In each pole of a 100 A switch, one conductor links the heel of a swinging contact blade to a fuse. Distances run from the blade's turning axis, which is 35 mm above the moulded seat. The contact blade is 3.2 mm thick and 20 mm wide and turns 50° between its contacts. The fuse's blade, 19 x 3.2 mm, stands 37 mm away at the same height and is pushed in from above. An M6 screw enters the seat at 18.5 mm, between them. A 3 mm peg stands 5 mm beyond the axis, and a 3 mm fuse-stop pin rises at 32 mm on the fuse's side. Around each contact a steel wire spring, 23.4 mm wide inside, presses 25 N on each side about 31 mm above the seat. Copper may carry 2.5 A/mm². Yearly need: 6,000.

Making both contacts from one strip avoids a bolted joint between switch and fuse. The clip is a channel 22 mm wide, which fits inside the wire springs, with a pair of leaves 20 mm wide at each contact. At 6,000 a year a progressive die pays. The strip is 1.2 mm CuCr1Zr, which conducts well and stays springy, and it is silver plated.

The leaves close on the blades from 25.5 to 34.5 mm above the seat; 25.5 mm is the fuse blade's lower edge. Above that they flare to a mouth about 7.3 mm wide that leads the fuse in. Made 3.2 mm apart, just the thickness of the blades, the leaves would add nothing to the springs' 25 N. So the die sets each leaf 0.9° further in, about 0.5 mm at 30 mm above the seat, and leaf and spring together press 38 N. The model shows this free shape, with the leaves about 2.3 mm apart at that height.

Between the pairs the channel keeps walls 11 mm high. They matter because all the current passes the 6.6 mm screw hole: base and walls leave 40 mm² there, so 2.5 A/mm². Two 3.2 mm holes fit over the peg and the pin, and stop the clip turning as its screw is tightened.

The model, in OpenSCAD:

```openscad
// Line clip, drawn as the die leaves it, with no blades in it.
// The origin lies on the seat, straight below the turning axis; the fuse is toward -y.

$fn = 96;

BAR_W = 20;
CLIP_T = 1.2;
BLADE_T = 3.2;
M6_CLEAR = 6.6;
PLAY = 0.2;
AXIS_H = 35;
LINE_BOLT = -18.5;
LINE_CLIP = -37;
PEG_D = 3;
PEG_AT = 5;
CLIP_W = 22;
CLIP_WALL = 11;
LAND = [25.5, 34.5];
CLIP_FREE = 0.9;  // degrees that each leaf is closed past its seat on a blade
eps = 0.01;

function unit(v) = v / norm(v);
function left(v) = [-v.y, v.x];
function reverse(list) = [for (i = [len(list) - 1 : -1 : 0]) list[i]];

// The arc at corner p, between directions u and v, shifted d to the left.
function bend(p, u, v, r, d) =
    let (
        turn = atan2(u.x * v.y - u.y * v.x, u * v),
        centre = p + unit(v - u) * r / cos(turn / 2),
        from = atan2(u.y, u.x),
        steps = ceil($fn * abs(turn) / 360)
    )
    [for (i = [0 : steps])
        let (a = from + turn * i / steps)
        centre + (d - sign(turn) * r) * [-sin(a), cos(a)]];

// One side of a strip: its centre line with round corners, shifted d to the left.
function side(points, r, d) =
    let (
        n = len(points) - 1,
        dirs = [for (i = [0 : n - 1]) unit(points[i + 1] - points[i])]
    )
    concat(
        [points[0] + d * left(dirs[0])],
        [for (i = [1 : n - 1]) each bend(points[i], dirs[i - 1], dirs[i], r, d)],
        [points[n] + d * left(dirs[n - 1])]
    );

// The section of a bent strip, from its centre line.
module strip(points, t) {
    r = t + t / 2;
    polygon(concat(side(points, r, t / 2), reverse(side(points, r, -t / 2))));
}

module holes(d, points) {
    for (p = points)
        translate([p.x, p.y, -eps])
            cylinder(d = d, h = CLIP_T + 2 * eps);
}

jaws = [0, LINE_CLIP];
start = LINE_CLIP - BAR_W / 2;
end = BAR_W / 2;
bolt = LINE_BOLT;
pegs = [PEG_AT, LINE_CLIP + PEG_AT];

m = CLIP_T / 2;
wall = (CLIP_W - CLIP_T) / 2;
grip = (BLADE_T + CLIP_T) / 2;
seated = [[wall, m], [wall, 14], [grip, LAND[0]], [grip, LAND[1]], [grip + 2.5, LAND[1] + 3]];

// The free leaf: the seated one, turned inward about its bottom corner.
leaf = [for (p = seated)
    let (v = p - seated[0])
    seated[0] + v * cos(CLIP_FREE) + left(v) * sin(CLIP_FREE)];

difference() {
    translate([0, end, 0])
        rotate([90, 0, 0])
            linear_extrude(end - start)
                strip(concat([for (p = reverse(leaf)) [-p.x, p.y]], leaf), CLIP_T);

    // Only the low walls run on between the jaws.
    translate([-CLIP_W, jaws[1] + BAR_W / 2, CLIP_WALL])
        cube([2 * CLIP_W, jaws[0] - jaws[1] - BAR_W, 2 * AXIS_H - CLIP_WALL]);

    holes(PEG_D + PLAY, [for (y = pegs) [0, y]]);
    holes(M6_CLEAR, [[0, bolt]]);
}
```
